A toy robot wears a light armour pad over each shoulder, 40,000 a year in all. One M4 screw, with a head 6.2 mm across and 1.9 high, holds it to a sloping steel tongue 10 mm wide; from the screw the tongue runs 10.3 mm up the slope, where it bends away from the pad, and 5 mm down to a round end. The screw is M4 × 6 with a 3.2 mm nut behind the 0.76 mm tongue, and clamps with about 250 N. Children will grab the pad and lift the robot by it, with 5 N, so it should hide the tongue and have no sharp edge.

A hollow shell hides the tongue and weighs little. PP takes knocks, and a two-plate mould parted along the rim makes it without slides. The pad is about 34 by 31 mm with a nominal wall of 1.6 mm, and its sides slope all round, so it leaves the mould freely.

A 10 mm boss inside stands on the tongue and carries the clamp. The screw head bears on 1.9 mm of plastic, so the 6 mm screw still passes the tongue and fills the nut. Under the head 250 N gives 250 / 15.7 mm² = 16 MPa. The recess leaves 0.4 mm of the head proud.

At the top the rim is raised to 0.2 mm above the tongue, which passes underneath. Lower down it drops to cover the tongue's sides. Seven shallow grooves decorate the face, and its edge is rounded to 0.8 mm. The rim's outer edge, where fingers pull, is rounded to 0.5 mm all round: along the top the side slopes at 45°, and without the rounding it would end in a sharp 45° edge, which the brief rules out. The parting line lies at the widest point of the rounding, so that the mould still needs no slides. Along the top the rounding takes 0.7 mm off the pad's reach, so the slope lies 0.7 mm further up, and the pad still covers the tongue to 10.2 mm from the screw. Where the rim drops, its bends have a radius of 2 mm, so that the rounding can follow them.

CAD program (CadQuery, mm):

```python
"""Shoulder pad."""

import cadquery as cq

HOLE = 4.3  # clearance for M4 (ISO 273, fine series)
PAD_WALL, PAD_FACE, PAD_DEPTH = 1.6, 3.4, 2.6
PAD_EDGE_R, PAD_CORNER_R = 0.8, 1.8
PAD_FACE_PLAN = (7.7, 12.5, -21.5, 10.5, 2)  # top, half width there, bottom, half width there, bulge of the lower edge
PAD_RIM_PLAN = (13.7, 17.5, -22.5, 12.5, 2)
PAD_RIM_SIDE = [(15, 0.2), (8, 0.2), (4.5, -2.4), (-27, 0.8)]  # the rim's height along the pad
PAD_RIM_R, PAD_DROP_R = 0.5, 2  # the rim's outer edge, where fingers pull, and the two bends where the rim drops
PAD_SINK_D, PAD_LAND_D = 8.4, 11  # the screw's recess, and the plain ring round it
PAD_BOSS_D, PAD_BOSS_DRAFT, PAD_SEAT = 10, 5, 1.9
PAD_GROOVES, PAD_GROOVE_PITCH = 7, 3.8
PAD_GROOVE_L, PAD_GROOVE_W, PAD_GROOVE_DEPTH = 17, 1.2, 0.4


def pad_plan(plan, z, inset=0):
    top, top_half, bottom, bottom_half, bulge = plan
    corners = [(inset - bottom_half, bottom + inset), (inset - top_half, top - inset), (top_half - inset, top - inset), (bottom_half - inset, bottom + inset)]
    level = (
        cq.Sketch()
        .segment(corners[0], corners[1])
        .segment(corners[1], corners[2])
        .segment(corners[2], corners[3])
        .arc(corners[3], (0, bottom - bulge + inset), corners[0])
        .assemble()
        .vertices()
        .fillet(PAD_CORNER_R - inset / 2)
        .reset()
    )
    return level.moved(cq.Location((0, 0, z)))


def pad_room():
    """The hollow under the pad's face."""
    return (
        cq.Workplane("XY")
        .placeSketch(
            pad_plan(PAD_RIM_PLAN, -PAD_DEPTH - 1, PAD_WALL - 0.2),
            pad_plan(PAD_FACE_PLAN, PAD_FACE - PAD_WALL, PAD_WALL / 2),
        )
        .loft(ruled=True)
    )


def pad_underside(reach):
    """All that lies below the pad's rim."""
    (_, top), (_, bottom) = PAD_RIM_SIDE[0], PAD_RIM_SIDE[-1]
    first, second = [cq.selectors.NearestToPointSelector((0, *bend)) for bend in PAD_RIM_SIDE[1:3]]
    return (
        cq.Workplane("YZ", origin=(-reach, 0, 0))
        .polyline([(reach, top), *PAD_RIM_SIDE, (-reach, bottom), (-reach, -reach), (reach, -reach)])
        .close()
        .extrude(2 * reach)
        .edges(first + second)
        .fillet(PAD_DROP_R)
    )


pad = (
    cq.Workplane("XY")
    .placeSketch(pad_plan(PAD_RIM_PLAN, -PAD_DEPTH), pad_plan(PAD_FACE_PLAN, PAD_FACE))
    .loft(ruled=True)
    .faces(">Z")
    .edges()
    .fillet(PAD_EDGE_R)
    .cut(pad_underside(40))
)
# The rim's outer edge, without the seams that cross the underside; it is rounded before the pad is hollowed
pad = (
    pad.edges()
    .filter(lambda edge: edge.Center().z < 1 and edge.Center().Length > 10)
    .fillet(PAD_RIM_R)
    .cut(pad_room())
)

land = cq.Workplane("XY", origin=(0, 0, PAD_FACE)).circle(PAD_LAND_D / 2).extrude(-PAD_GROOVE_DEPTH)
grooves = (
    cq.Workplane("XY", origin=(0, 0, PAD_FACE))
    .pushPoints([(0, (1 - k) * PAD_GROOVE_PITCH) for k in range(PAD_GROOVES)])
    .slot2D(PAD_GROOVE_L, PAD_GROOVE_W)
    .extrude(-PAD_GROOVE_DEPTH)
    .cut(land)
)
boss = cq.Workplane("XY").circle(PAD_BOSS_D / 2).extrude(PAD_FACE - PAD_WALL, taper=-PAD_BOSS_DRAFT)

result = (
    pad.cut(grooves)
    .union(boss)
    .faces(">Z")
    .workplane(origin=(0, 0, PAD_FACE))
    .cboreHole(HOLE, PAD_SINK_D, PAD_FACE - PAD_SEAT)
)
```
